The battery of a small inspection robot sits on a flat drawer that slides in from the front over a steel floor plate. Something at the far end must centre the drawer and hold it down, with no fastener to reach there.

Datum: centre of the plate's top face, y towards the rear.
- The drawer is 8 mm thick. Its rear edge has a notch 50.6 mm wide, with its floor at y 95 and its mouth at y 107.
- The battery's rear face is at y 84.3, above the drawer.
- Two M5 threads in the plate at (±15, 104).
- A circuit board begins at y 116, 12 mm above the plate.
- Drawer and pack weigh 5.6 kg, with their middle near y 0. Two screws hold the drawer's front end at y -215. A 3 g upward jolt, less their weight, leaves 110 N, of which this end, held at y 87, takes 110 × 215 / (215 + 87) = 78 N.
- Damp air. 20 a year.

A block that fills the notch centres the drawer, and a lip over its edge holds it down, so sliding the drawer home does both jobs. The block is 50 mm wide, which leaves 0.3 mm each side, and there is 0.3 mm at the notch's floor and under the lip.

The lip reaches 8 mm over the drawer, to y 87, and stops 2.7 mm short of the battery. Its lower front edge is bevelled by 2 mm to lead the drawer in. It is 5.7 mm thick. At 78 N on its tip the root sees 78 × 8.3 / (50 × 5.7² / 6) = 2.4 MPa, which is very little for nylon.

I print it in PA12: it is small, needs no tool, and will not scratch the drawer. The body is 14 mm high and ends at y 112, clear of the board, with two 5.5 mm holes for the screws.

The model, in build123d:

```python
"""Drawer keeper. Centres the drawer's far end, and holds it down by a lip."""

from build123d import *

CLEAR = {3: 3.4, 4: 4.5, 5: 5.5, 6: 6.6, 8: 9}
DRAWER_T = 8
KEEPER_W, KEEPER_Y, KEEPER_L, KEEPER_LIP, KEEPER_H, KEEPER_PLAY, KEEPER_SCREWS = 50, 95, 17, 8, 14, 0.3, [(-15, 104), (15, 104)]


def through(*groups):
    """Through holes: each group gives the places for its diameters."""
    for group in groups:
        for d, places in group.items():
            with Locations(*places):
                Hole(d / 2)


back, lip, gap = KEEPER_Y + KEEPER_PLAY, KEEPER_Y - KEEPER_LIP, DRAWER_T + KEEPER_PLAY
with BuildPart() as keeper:
    with BuildSketch(Plane.YZ):
        Polygon((back, 0), (KEEPER_Y + KEEPER_L, 0), (KEEPER_Y + KEEPER_L, KEEPER_H), (lip, KEEPER_H), (lip, gap + 2), (lip + 2, gap), (back, gap), align=None)
    extrude(amount=KEEPER_W / 2, both=True)
    through({CLEAR[5]: KEEPER_SCREWS})

result = keeper.part
```
